The mains board of the ice maker stands upright near the rear wall, below a water chamber, and needs a housing that keeps drips off it. Take the centre of the board's front face as datum; the components are on its rear face.

The board is 112 wide, 74 high and 1.6 thick, with holes for 2.2 screws 51.5 to each side and 32.5 up and down. Solder joints stand up to 3 out of the front face. Two screw pads on the base are 67 to each side, 70 below and 8.5 behind, for 3.5 screws.

Mains plugs enter from below along the lower edge. Thin signal wires leave to both sides near the top, and most of them climb to parts round the water chamber. The outer casing is 19 behind, a hot pipe passes 11 in front, two bends of the warm condenser reach to 6.5 in front (48 to the right as seen from the front, one 18 above and one 24 below), and there is 80 to each side and 45 above.

The machine runs unattended at 230 V, so think about fire. We build 200,000 a year.

Water comes from above and the plugs from below, so the box has an unbroken top and is open towards the rear casing, which closes it 2 mm or so away. It is moulded in flame-retardant ABS (V-0), because a fault on a 230 V board must not spread.

The outside is 120 x 82 and 22.5 deep, with 2 mm side walls at the mouth. Four bosses hold the board 3.4 mm off the back wall, which clears the solder joints. The front of the box is then 5 ahead of the board, 6 short of the hot pipe but only 1.5 short of the condenser's bends. The undersides of the feet are therefore level, with draft on their upper faces only, which keeps the 1.5. With 0.7° of draft underneath, the screws would tip the box forward on its flat pads; at the upper bend, 88 above the pads, that would take 1.1 mm and leave 0.4, too little to keep the two from touching. The moulding shrinks up and away from the steel under its feet, so they come out without draft there.

A notch 102 wide in the lower wall admits the mains plugs and lets any water out. Smaller notches high in the sides pass the signal wires. Most of these come down from above and, as laid now, slope on into the box, so drips can follow them to the 230 V board. Each bundle must first hang in a loop at least 10 mm below its notch, and the wiring's designer is asked to lay it so. That takes some 30 mm more wire, and the 20 free on each side of the box has room for it. Two legs, 2.5 thick, drop 29 mm below the box to feet on the pads, which leaves room for the plugs and their wires. The feet have open slots for the screws. Everything draws in one direction, so the mould needs no slides.

The part in FreeCAD (millimetres):

```python
"""Splash box.

The origin is the machine's, not the board's: the centre of the board's front face lies at BOARD_AT.
z points up and y to the rear.
"""

import FreeCAD as App
import Part
from FreeCAD import Vector
from math import cos, radians, sin, tan

DRAFT = 0.7
THIN = 2
THICK = 2.5
SIDES = (-1, 1)
PAD_Z = 16  # top of the base's low bosses
BOARD, BOARD_AT = (112, 74), Vector(10, 121.5, 86)
BOARD_SCREWS = [(a * (BOARD[0] / 2 - 4.5), b * (BOARD[1] / 2 - 4.5)) for a in SIDES for b in SIDES]
BOX, BOX_Y, BOX_EAR = (120, 82), (116.5, 139), 14
BOX_SCREWS = [(BOARD_AT.x + s * (BOX[0] + BOX_EAR) / 2, 130) for s in SIDES]
SIGNAL_ROW = 32
FORWARD = Vector(0, -1, 0)


def lean(height, draft=DRAFT):
    return height * tan(radians(draft))


def boss(d, height, at):
    """A drafted boss that widens from its end."""
    return Part.makeCone(d / 2, d / 2 + lean(height), height, at, FORWARD)


def core_out(d, depth, at):
    """A drafted pocket, as a solid to cut."""
    return Part.makeCone(d / 2, d / 2 - lean(depth), depth, at, FORWARD)


def block(x, z, width, height, depth, draft=DRAFT):
    """A drafted block that narrows forwards from the box's mouth, with x and z from the board's centre."""
    x, z = BOARD_AT.x + x, BOARD_AT.z + z
    w, h, d = width / 2, height / 2, lean(depth, draft)
    return Part.makeWedge(
        x - w + d, BOX_Y[1] - depth, z - h + d, z - h, x - w,
        x + w - d, BOX_Y[1], z + h - d, z + h, x + w,
    )


def rounded(y, width, height, r):
    """A rectangle with round corners, upright at y and centred on the board."""
    w, h = width / 2 - r, height / 2 - r
    corners = []
    for i, (a, b) in enumerate([(1, 1), (-1, 1), (-1, -1), (1, -1)]):
        centre = Vector(BOARD_AT.x + a * w, y, BOARD_AT.z + b * h)
        angles = [radians(90 * i + t) for t in (0, 45, 90)]
        corners.append([centre + Vector(r * cos(t), 0, r * sin(t)) for t in angles])
    edges = []
    for i, corner in enumerate(corners):
        edges.append(Part.Arc(*corner).toShape())
        edges.append(Part.LineSegment(corner[2], corners[(i + 1) % 4][0]).toShape())
    return Part.Wire(edges)


depth, half, foot = BOX_Y[1] - BOX_Y[0], BOX[0] / 2, PAD_Z - BOARD_AT.z

# the box, its two legs and their ears
part = block(0, 0, BOX[0], BOX[1], depth)
legs = [
    block(s * (half - THICK / 2), (BOX[1] / 2 + foot) / 2, THICK, BOX[1] / 2 - foot, depth)
    for s in SIDES
]
# the ears start 1 too low and are cut off level, as draft underneath would tip the box on its pads
ears = [
    block(s * (half + (BOX_EAR - THICK) / 2), foot + (THICK - 1) / 2, BOX_EAR + THICK, THICK + 1, depth)
    for s in SIDES
]
below = Part.makeBox(
    2 * BOX[0], 4 * depth, 5, Vector(BOARD_AT.x - BOX[0], BOARD_AT.y - 2 * depth, PAD_Z - 5)
)
part = part.multiFuse(legs + ears).cut(below).removeSplitter()

deep = depth - 1.6
width, height = BOX[0] - 2 * THIN, BOX[1] - 2 * THIN
inside = Part.makeLoft(
    [
        rounded(BOX_Y[1], width, height, 1.5),
        rounded(BOX_Y[1] - deep, width - 2 * lean(deep), height - 2 * lean(deep), 1.5 - lean(deep)),
    ],
    True,
    True,
)
part = part.cut(inside)

# bosses for the board, with pilot holes for thread-forming screws
board_screws = [BOARD_AT + Vector(x, 0, z) for x, z in BOARD_SCREWS]
bosses = [boss(5.5, BOARD_AT.y - BOX_Y[0] - 1, at) for at in board_screws]
pilots = [core_out(0.8 * 2.2, BOARD_AT.y - BOX_Y[0] + 1, at) for at in board_screws]
part = part.multiFuse(bosses).cut(pilots)

# open slots for the screws in the ears
for x, y in BOX_SCREWS:
    length = BOX_Y[1] - y + 2
    narrow = 4.4 / 2 - length / tan(radians(88.5))
    outline = [(-narrow, 0), (narrow, 0), (4.4 / 2, length), (-4.4 / 2, length), (-narrow, 0)]
    wire = Part.makePolygon([Vector(x + a, y - 2 + b, PAD_Z - 1) for a, b in outline])
    slot = Part.Face(wire).extrude(Vector(0, 0, 5))
    part = part.cut(slot)

# ways for the wires
part = part.cut([block(s * half, SIGNAL_ROW - 4, 12, 14, 10, draft=5) for s in SIDES])

# the mains plugs go in from below
part = part.cut(
    block(0, -BOX[1] / 2, BOX[0] - 18, 9, BOX_Y[1] - BOARD_AT.y - 1.2, draft=3)
)

result = part.removeSplitter()
Part.show(result)
```
